Behind the grille of an air shower's return door lies a prefilter panel, 500 x 230 x 17, and this part holds it there while 600 m³/h is drawn through and while the door is dropped open for service. Measured from the middle of the panel's rear face, it bears on the panel's frame, a rim 15 wide round the fleece, and goes over two M5 studs 260 to the left and right, which end 12 behind that face; it takes the air's push of 7 N (60 Pa on 0.115 m²), leaves the fleece open, and comes off without tools every month. Room is 640 wide, 270 high and 24 deep, the air is at 5 to 40 °C, surfaces are wiped with isopropanol, and 360 are needed a year.

The panel has to be held by its rim while nearly all of the fleece stays open, so this is a frame with two windows. It is laser-cut from 1.5 stainless 304, which needs no coating against isopropanol. Both long edges are folded up, because flat rails are too limp for the pull of the nuts.

- Outline 540 x 230: the ends run 20 past the panel to reach the studs, through 5.5 holes at 260 from the middle.
- Windows 230 x 200: the long rails are 15 wide, like the rim they press on. Together the windows open 2 x 230 x 200 = 92,000 mm² of the fleece's 470 x 200 = 94,000.
- A web 10 wide between the windows ties the long rails together at mid-length.

The air's load is only 7 N. At 1.5 thick, the plate leaves 10.5 of each stud free for a nut turned by hand.

The nuts load the frame more than the air does. They pull 10 outside the panel's ends, which would bow two flat rails (together I = 8.4 mm⁴) away from the panel: at 50 N per nut by 500 N mm x 500² / (8 x 193,000 x 8.4) = 9.6 at mid-length, and at about 120 N, still a hand-tight nut, the frame would fill the 24 of room. So both long edges have a flange folded 10 high, away from the panel, within the 230 of height. That raises I to about 550 mm⁴, and the bow at 120 N is 1,200 N mm x 500² / (8 x 193,000 x 550) = 0.35. The flanges' tips are rounded by 5 for the hand that takes the frame off.

CAD program (OpenSCAD, mm):

```openscad
// Prefilter retainer.

$fn = 96;

THICK_SHEET = 1.5;
RETAINER_FLANGE = 10;  // keeps the long rails from bowing under the nuts' pull
PREFILTER = [500, 230];
RETAINER_STUDS = [[-260, 0], [260, 0]];
CLEAR_5 = 5.5;
eps = 0.01;

function row_of(count, pitch) = [for (k = [0 : count - 1]) (k - (count - 1) / 2) * pitch];

// Holes that reach so far to both sides of their places.
module holes(d, places, reach = 4) {
    for (p = places)
        translate(p)
            cylinder(d = d, h = 2 * reach, center = true);
}

module slab(size, z0, z1, r) {
    translate([0, 0, z0])
        linear_extrude(z1 - z0)
            offset(r)
                square([size[0] - 2 * r, size[1] - 2 * r], center = true);
}

// Sheet with its face on z = 0 and both long edges folded up, with an inside radius of one thickness; r rounds the flanges' tips.
module channel(size, high, t, r) {
    core = [size[1] - 4 * t, 2 * high - 4 * t];
    intersection() {
        rotate([90, 0, 90])
            linear_extrude(size[0] + 1, center = true)
                translate([0, high])
                    difference() {
                        offset(2 * t)
                            square(core, center = true);
                        offset(t)
                            square(core, center = true);
                    }
        rotate([90, 0, 0])
            slab([size[0], 2 * high], -size[1], size[1], r);
    }
}

w = PREFILTER[0];
h = PREFILTER[1];

difference() {
    channel([w + 40, h], RETAINER_FLANGE, THICK_SHEET, 5);
    for (x = row_of(2, w / 2 - 10))
        translate([x, 0, 0])
            slab([w / 2 - 20, h - 30], -eps, THICK_SHEET + eps, 5);
    holes(CLEAR_5, RETAINER_STUDS);
}
```
